This panel covers the front, slope and top of a robot's turret. Measured from the turning axis and the underside of the deck, it is held by two M6 screws from below, 273 mm ahead and 200 mm to either side, and by two M8 screws on posts 849 mm high, 324.5 mm behind and 240 mm to either side. Side panels are welded on along lines 295 mm from the middle, and at the lower front round two corners that reach out to 360 mm, 301 mm ahead and 183 mm up. A removable rear cover meets the top's rear edge 339 mm behind, with a 1 mm gap. Inside, a belt guard reaches 360 mm ahead. A boom 238 mm wide at its foot rises through the panel and swings fore and aft; leaning fully forward, its underside passes about 430 mm high at the front. A levelling rod beside it, 28 mm thick and 141.5 mm from the middle, leans with it, and then crosses the panel's slope from 184 mm up, measured along the slope. Farther up the slope a cable conduit reaches 184 mm from the middle. It must keep hands out and shed dust. 120 a year.

At 120 a year, folding from one laser-cut blank needs no tool of its own. I take 2 mm DC01, which folds at a 2 mm inner radius and welds cleanly to the side panels before painting.

The front face stands 367 mm ahead, 5 mm clear of the belt guard inside the sheet. It ends 411 mm up, so the boom passes about 20 mm above it. From there the panel slopes back at 48 degrees to the posts' height. Below, a chin folds back under the deck to a 23 mm lip for the M6 screws, where dust does not settle on them.

The slot is 250 mm wide at first, 6 mm more than the boom at each side. Only 175 mm up the slope does it widen to 384 mm, for the rod and the conduit. A step at 185 mm is too high: with the wrist pin at its lowest and 1900 mm out, the rod cuts about half a millimetre into its edge. At 175 mm the rod has about 8 mm. Hands and dust can still enter there, a weakness of any open slot; the belt has its own guard. The moving boom can shear a hand against the slot's edges, so the robot may run only behind an interlocked fence. The slot runs out through the rear edge, so the panel slides on from the front with the boom in place. Bends stop 2 mm short of the corners as relief.

The part in CadQuery (millimetres):

```python
"""Hood front. Heights count from the floor, 979 below the deck's underside; y runs rearward from the turning axis."""

import math
import cadquery as cq


def row(pitch, count, at=(0, 0)):
    """Points evenly spaced along x."""
    return [(at[0] + (k - (count - 1) / 2) * pitch, at[1]) for k in range(count)]


EDGE_BREAK = 0.3  # on the open cut edges of pieces too large to tumble; ground by hand, 0.2 to 0.5
SPOT_FACE = 1  # milled off rolled plate where a ring, a flange or a runner block sits
PEDESTAL_H = 900
SEAT_H = 44
PILOT_H = 4
SLEW_H = 40
SEAT_Z = PEDESTAL_H - SPOT_FACE
SLEW_Z = SEAT_Z + SEAT_H
TURRET_Z = SLEW_Z + SLEW_H - PILOT_H
TURRET_HALF = 290
REACH_SCREW_Z = 1270
LIFT_RAIL_Y = 312
COLUMN_W = 80
COLUMN_T = 25
CHEEK_T = 10
COLUMN_IN = TURRET_HALF - CHEEK_T - COLUMN_W
HOOD_T, HOOD_BEND, HOOD_SEAM, COVER_GAP, HOOD_RELIEF = 2, 2, 0.04, 1, 2
HOOD_Z, HOOD_IN, HOOD_OUT, HOOD_LIP = TURRET_Z - HOOD_T, 295, 360, 23
RIDGE = [(HOOD_IN, y, z) for y, z in ((-287, HOOD_Z), (-367, 1090), (-367, 1390), (29, 1830), (339, 1830), (415, 1608), (415, 1090), (365, HOOD_Z))]
FLANK = [(HOOD_OUT, y, z) for y, z in ((-301, 1162), (-301, 1335), (77, 1755), (253, 1755), (329, 1533), (329, 1162))]
SLOT_FRONT, SLOT_REAR, SLOT_STEP = 250, 384, 175  # widths, and where the slot widens, up the slope
CHIN_SCREWS = row(400, 2, (0, -273))
HOOD_POSTS = row(2 * COLUMN_IN + COLUMN_W, 2, (0, LIFT_RAIL_Y + COLUMN_T / 2))
LOW = (True, True, False)
NEAR = (1, 0, 0)


def hood_facets():
    """Each facet's outer corners, anticlockwise from outside."""
    def across(a, b):
        return [a, b, (-b[0], *b[1:]), (-a[0], *a[1:])]

    r, f = RIDGE, FLANK
    lip = [(HOOD_IN - HOOD_LIP, r[0][1] + HOOD_LIP, HOOD_Z), (HOOD_IN - HOOD_LIP, r[7][1] - HOOD_LIP, HOOD_Z)]
    names = "front lip", "chin", "front", "slope", "top", "nape", "rear", "heel", "rear lip"
    facets = {name: across(a, b) for name, a, b in zip(names, [lip[0], *r], [*r, lip[1]])}
    flank = {"side": f, "front bevel": [r[1], r[2], f[1], f[0]], "slope bevel": [r[2], r[3], f[2], f[1]], "top bevel": [r[3], r[4], f[3], f[2]], "nape bevel": [r[4], r[5], f[4], f[3]],
             "rear bevel": [r[5], r[6], f[5], f[4]], "skirt": [r[7], r[0], f[0], f[5]], "chin corner": [r[0], r[1], f[0]], "heel corner": [r[6], r[7], f[5]], "lip": [r[7], r[0], *lip]}
    for hand, sign in (("near", 1), ("far", -1)):
        facets |= {f"{hand} {name}": [(sign * x, y, z) for x, y, z in corners] for name, corners in flank.items()}
    middle = cq.Vector(0, 0, REACH_SCREW_Z)
    return {name: corners if facing(corners).dot(cq.Vector(corners[0]) - middle) > 0 else corners[::-1] for name, corners in facets.items()}


def facing(corners):
    a, b, c = map(cq.Vector, corners[:3])
    return (b - a).cross(c - b).normalized()


FACETS = hood_facets()
FACET_AT = {edge: name for name, corners in FACETS.items() for edge in zip(corners, corners[1:] + corners)}
COVER_FOLDS = [("rear", "nape"), ("rear", "heel"), ("heel", "rear lip")] + [fold for hand in ("near", "far") for fold in (("rear", f"{hand} rear bevel"), ("nape", f"{hand} nape bevel"), ("heel", f"{hand} heel corner"))]
COVER = {name for fold in COVER_FOLDS for name in fold}


def flat_of(name, folds):
    """The corners of what stays flat of a facet: it ends where a bend begins, or at a seam."""
    corners, normal, limits = FACETS[name], facing(FACETS[name]), []
    for a, b in zip(corners, corners[1:] + corners):
        other, inward = FACET_AT.get((b, a)), normal.cross(cq.Vector(b) - cq.Vector(a)).normalized()
        slope = math.tan(normal.getAngle(facing(FACETS[other])) / 2) if other else 0
        gap = COVER_GAP if (name in COVER) != (other in COVER) else HOOD_SEAM
        limits.append((inward, (HOOD_BEND + HOOD_T) * slope if (name, other) in folds or (other, name) in folds else HOOD_T * slope + gap / 2))
    flat = {}
    for corner, (u, du), (v, dv) in zip(corners, limits[-1:] + limits, limits):
        cos = u.dot(v)
        flat[corner] = cq.Vector(corner) + (u * (du - dv * cos) + v * (dv - du * cos)) * (1 / (1 - cos * cos))
    return flat


def hood_panel(folds):
    """Facets joined by bends, each of which stops short of the corners as a relief."""
    flats = {name: flat_of(name, folds) for fold in folds for name in fold}
    pieces = []
    for name, flat in flats.items():
        outline = cq.Wire.makePolygon(list(flat.values()), close=True)
        pieces.append(cq.Solid.extrudeLinear(outline, [], facing(FACETS[name]) * -HOOD_T))
    for one, other in folds:
        normal, beyond = facing(FACETS[one]), facing(FACETS[other])
        along = normal.cross(beyond).normalized()
        a, b = sorted(set(FACETS[one]) & set(FACETS[other]), key=lambda corner: along.dot(cq.Vector(corner)))
        root = flats[one][a]
        start = root + along * (max(0, along.dot(flats[other][a] - root)) + HOOD_RELIEF)
        end = root + along * (min(along.dot(flats[name][b] - root) for name in (one, other)) - HOOD_RELIEF)
        section = cq.Wire.makePolygon([start, end, end - normal * HOOD_T, start - normal * HOOD_T], close=True)
        pivot = root - normal * (HOOD_BEND + HOOD_T)
        pieces.append(cq.Solid.revolve(section, [], math.degrees(normal.getAngle(beyond)), pivot, pivot + along))
    return cq.Workplane(obj=pieces[0].fuse(*pieces[1:]).clean())


def inner_edge(edge):
    """The edges inside the hood are deburred too, but drawn square"""
    middle = edge.positionAt(0.5)
    return all(facing(corners).dot(cq.Vector(corners[0]) - middle) > HOOD_T / 4 for corners in FACETS.values())


def holes(z, points, d, depth):
    return cq.Workplane("XY", origin=(0, 0, z)).pushPoints(points).circle(d / 2).extrude(-depth)


def hood_front_blank():
    slope = cq.Plane(origin=(0, *RIDGE[2][1:]), xDir=NEAR, normal=cq.Vector(RIDGE[3]) - cq.Vector(RIDGE[2]))
    return (
        hood_panel([("front", "chin"), ("chin", "front lip"), ("chin", "near chin corner"), ("chin", "far chin corner"), ("front", "slope"), ("slope", "top")])
        .cut(cq.Workplane("XY", origin=(0, 0, RIDGE[2][2] - 5)).box(SLOT_FRONT, 1000, 1000, centered=LOW))
        .cut(cq.Workplane(slope).workplane(offset=SLOT_STEP).box(SLOT_REAR, 1000, 1000, centered=LOW))
        .cut(holes(TURRET_Z, CHIN_SCREWS, 7, HOOD_T))
        .cut(holes(RIDGE[3][2], HOOD_POSTS, 10, HOOD_T))
    )


blank = hood_front_blank()
t = HOOD_T

flats = blank.faces("%PLANE").filter(lambda face: face.Area() > t * face.outerWire().Length())
bends = blank.faces("%CYLINDER").edges("%LINE").vals()

result = (
    flats.edges("%LINE")
    .filter(lambda edge: edge.Length() > 3 * t and not (any(edge.isSame(bend) for bend in bends) or inner_edge(edge)))
    .chamfer(EDGE_BREAK)
)
```
